A transformer's drain valve needs a cover that protects its hose spout from dirt and rain, and holds back the oil at up to 40 kPa if the valve's own seat should leak. Taking the valve's sealing shoulder as datum, a male M33 × 1.5 thread ends 12 mm out, and inside it a spout of at most 16 mm diameter reaches 36 mm out with the valve shut and 42 mm with it open; on the shoulder lies a rubber ring of 44.45 mm outside and 32 mm inside diameter, to be squeezed from 4 to 3.2 mm. It is undone with a spanner at the rare oil service, outdoors at −25 to 40 °C, and 300 are needed a year.

The cap is a second seal behind the valve, so it must press a gasket and still clear the spout. I turn it in one piece from mild-steel bar, since a joint would be another place to leak, and powder-coat it with the thread plugged: even 0.06 mm of coat on the flanks would close the thread by 0.24 mm and jam it.

Its foot is 44.45 mm across, as wide as the gasket. The M33 × 1.5 thread has a relief at its floor, 13 mm up, which leaves 4.2 mm beyond the valve's end, so the cap bears on rubber and never bottoms. Above it a 20 mm bore gives the spout 2 mm all round.

The roof is 3 mm thick and clears the shut spout by 1 mm. An open spout stands 6 mm further out and stops the cap before it seats, which warns the user.

Even over the gasket's full area the oil pushes with only 0.04 × 1,552 = 62 N. Two flats 32 mm apart take a spanner and leave 6 mm of wall.

The part in build123d (millimetres):

```python
"""Drain cap.

z = 0 is its foot, which seats 3.2 mm out from the valve's shoulder, and +z points outward. DRAIN_SHOULDER and DRAIN_END count from the tank's wall."""

from math import copysign
from build123d import *

FINE = 1.5  # pitch of the fittings' threads
RELIEF_W = 2
MOUTH = 0.25  # chamfer beyond an inside thread
SQUEEZE = 0.8  # flat rubber is drawn at its free thickness and sits at this share of it
DRAIN_SHOULDER = 30
DRAIN_END = 70
DRAIN_CAP_FOOT, DRAIN_CAP_D, DRAIN_CAP_TAPER = 44.45, 38.1, 16
DRAIN_CAP_AF, FLATS_L = 32, 10
DRAIN_CAP_THREAD, DRAIN_CAP_DEPTH, DRAIN_CAP_ROOF = 33, 13, 3
DRAIN_GASKET = 4
DRAIN_CAP_L = DRAIN_END - DRAIN_SHOULDER - DRAIN_GASKET * SQUEEZE
SPOUT_ROOM = 20
DOWN = (Align.CENTER, Align.CENTER, Align.MAX)


def outline(corners, plane=Plane.XZ):
    """A sketch through corners (u, v); a third number rounds that corner."""
    with BuildSketch(plane) as sketch:
        with BuildLine():
            Polyline([c[:2] for c in corners], close=True)
        make_face()
        for u, v, radius in (c for c in corners if len(c) == 3):
            fillet(sketch.vertices().sort_by_distance((u, v, 0))[0], radius)
    return sketch.sketch


def female(d, pitch, floor, mouth):
    """Corners (r, z) of an inside thread, from the relief at its floor to its chamfered mouth."""
    way, clear = copysign(1, mouth - floor), d / 2 + MOUTH
    return [(clear, floor), (clear, floor + way * RELIEF_W * pitch), (d / 2, floor + way * RELIEF_W * pitch), (d / 2, mouth - way * MOUTH), (clear, mouth)]


r, top, roof = DRAIN_CAP_D / 2, DRAIN_CAP_L, DRAIN_CAP_L - DRAIN_CAP_ROOF
with BuildPart() as part:
    revolve(outline([(DRAIN_CAP_FOOT / 2, 0), (DRAIN_CAP_FOOT / 2, 2), (r, DRAIN_CAP_TAPER), (r, top, 2.5), (0, top), (0, roof), (SPOUT_ROOM / 2, roof), (SPOUT_ROOM / 2, DRAIN_CAP_DEPTH),
                     *female(DRAIN_CAP_THREAD, FINE, DRAIN_CAP_DEPTH, 0)]), Axis.Z)
    with Locations((0, 0, top)), GridLocations(DRAIN_CAP_AF + DRAIN_CAP_D, 0, 2, 1):
        Box(DRAIN_CAP_D, DRAIN_CAP_D, FLATS_L, align=DOWN, mode=Mode.SUBTRACT)

result = part.part
```
